Spent carrier tape, about 1 mm thick and 8 mm wide, hangs in a row of 52 at 16 mm pitch and is chopped by a blade that slides under a fixed one; each tape takes about 100 N. From the fixed edge (y = 0) and the row's middle (x = 0), the tapes hang between y = -26 and 0 mm, and a cylinder with 750 N pushes the blade 50 mm forward by two 8 mm pins that stand at x = ±22, y = -116 when it is drawn back. Bronze grooves 6.04 mm high guide its ends out to x = ±422.2, and four more, at x = ±83 and ±249 with their roots at y = -132, hold its back; they keep its upper face 0.02 to 0.06 mm under the fixed blade, and 120 blades are needed a year.

A straight edge would meet all the tapes at once: 52 x 100 = 5,200 N, against 750 N from the cylinder. The edge is therefore a shallow vee whose ends lead its middle by 14 mm. From one tape to the next that is 14 x 16/422 = 0.53 mm, so with 1 mm tape about two a side are cut together, or 400 N. Both halves slope alike, so their side forces cancel.

The pins have 0.5 mm of slack either way in their holes, and the blade lags by as much. Drawn back, the ends stand 8 - 0.5 = 7.5 mm clear of the tapes. At full stroke the middle has passed the fixed edge by 2 - 0.5 = 1.5 mm.

Paper tape blunts soft steel, so I take D2. The blank is laser cut, drilled and hardened, then ground on both faces to 6 mm, which leaves 0.04 mm of play in the grooves. A 45 degree bevel underneath leaves a land of 0.3 mm below the edge.

The two pin holes are 9 mm wide. The pins only push and pull, and the grooves alone set the blade's height.

CAD program (build123d, mm):

```python
"""Moving blade. Its edge is a shallow vee, so that it shears two tapes a side at a time.
It is placed as in the machine, drawn back: the fixed edge, the brief's y = 0, lies at y = -552 here, and the fixed blade's underside at z = 599."""

import math
from typing import NamedTuple
from build123d import *

UP = (0, 0, 1)
CLEARANCE = {3: 3.4, 4: 4.5, 5: 5.5, 6: 6.6, 8: 9, 10: 11, 16: 17.5}
CAP_HEAD = {3: (5.5, 2.5), 4: (7, 3), 5: (8.5, 4), 6: (10, 5), 8: (13, 6), 10: (16, 8), 16: (24, 14)}  # across, key


class Screws(NamedTuple):
    """A set of like screws: the heads bear at seats and face out, grip is what they clamp, sink the counterbore's depth."""
    d: int
    length: int
    grip: float
    out: tuple
    seats: list
    sink: float = 0
    head: str = "Cap"


def about(half, middle=0):
    return (middle - half, middle + half)


def mid(span):
    return (span[0] + span[1]) / 2


def grid(xs, ys, zs):
    xs, ys, zs = (v if isinstance(v, (list, tuple)) else [v] for v in (xs, ys, zs))
    return [(x, y, z) for x in xs for y in ys for z in zs]


BASE_Z = (110, 605)
DECK = BASE_Z[1]
BLADE_X = 422
BLADE_T = 6
MOVING_BLADE_Y = (-680, -600)
BLADE_RAKE = 14
BLADE_ANGLE = 45
BLADE_LAND = 0.3
SHEAR_GAP = 0.04
MOVING_BLADE_Z = (DECK - 2 * BLADE_T - SHEAR_GAP, DECK - BLADE_T - SHEAR_GAP)
PUSHER_Y = (-676, -660)
PUSHER_TOP = MOVING_BLADE_Z[0] - 1
DRIVE_PIN_D = 8
DRIVE_PINS = Screws(6, 10, 0, UP, grid(about(22), mid(PUSHER_Y), PUSHER_TOP))
BLADE_EYES = Screws(DRIVE_PIN_D, 0, BLADE_T, UP, [(x, y, MOVING_BLADE_Z[1]) for x, y, _ in DRIVE_PINS.seats])
CUT = Mode.SUBTRACT
LOW = (Align.CENTER, Align.CENTER, Align.MIN)


def boss(places, way, d, length, mode=Mode.ADD):
    with Locations(*[Plane(p, z_dir=way).location for p in places]):
        Cylinder(d / 2, length, align=LOW, mode=mode)


def drill(places, way, d, depth):
    boss(places, way, d, depth, CUT)


def outline(points):
    """A sketch through (u, v) or (u, v, corner radius)."""
    with BuildSketch() as shape:
        Polygon(*[p[:2] for p in points], align=None)
        for u, v, radius in (p for p in points if len(p) == 3 and p[2]):
            fillet(shape.vertices().sort_by_distance((u, v, 0))[0], radius)
    return shape.sketch


def under(screws, depth):
    return [tuple(Vector(p) - Vector(screws.out) * depth) for p in screws.seats]


def clear(*sets):
    """Clearance holes and counterbores for screws that pass through the part."""
    for s in sets:
        drill(under(s, s.grip), s.out, CLEARANCE[s.d], s.grip)
        if s.sink:
            drill(s.seats, s.out, CAP_HEAD[s.d][0] + 1, s.sink)


(back, edge), high, bevel = MOVING_BLADE_Y, MOVING_BLADE_Z[1], (BLADE_T - BLADE_LAND) / math.tan(math.radians(BLADE_ANGLE))
sections = [Plane.YZ.offset(x) * outline([(back, high - BLADE_T), (y - bevel, high - BLADE_T), (y, high - BLADE_LAND), (y, high), (back, high)])
            for x, y in ((-BLADE_X, edge + BLADE_RAKE), (0, edge), (BLADE_X, edge + BLADE_RAKE))]
with BuildPart() as blade:
    loft(sections, ruled=True)
    clear(BLADE_EYES)

result = blade.part
```
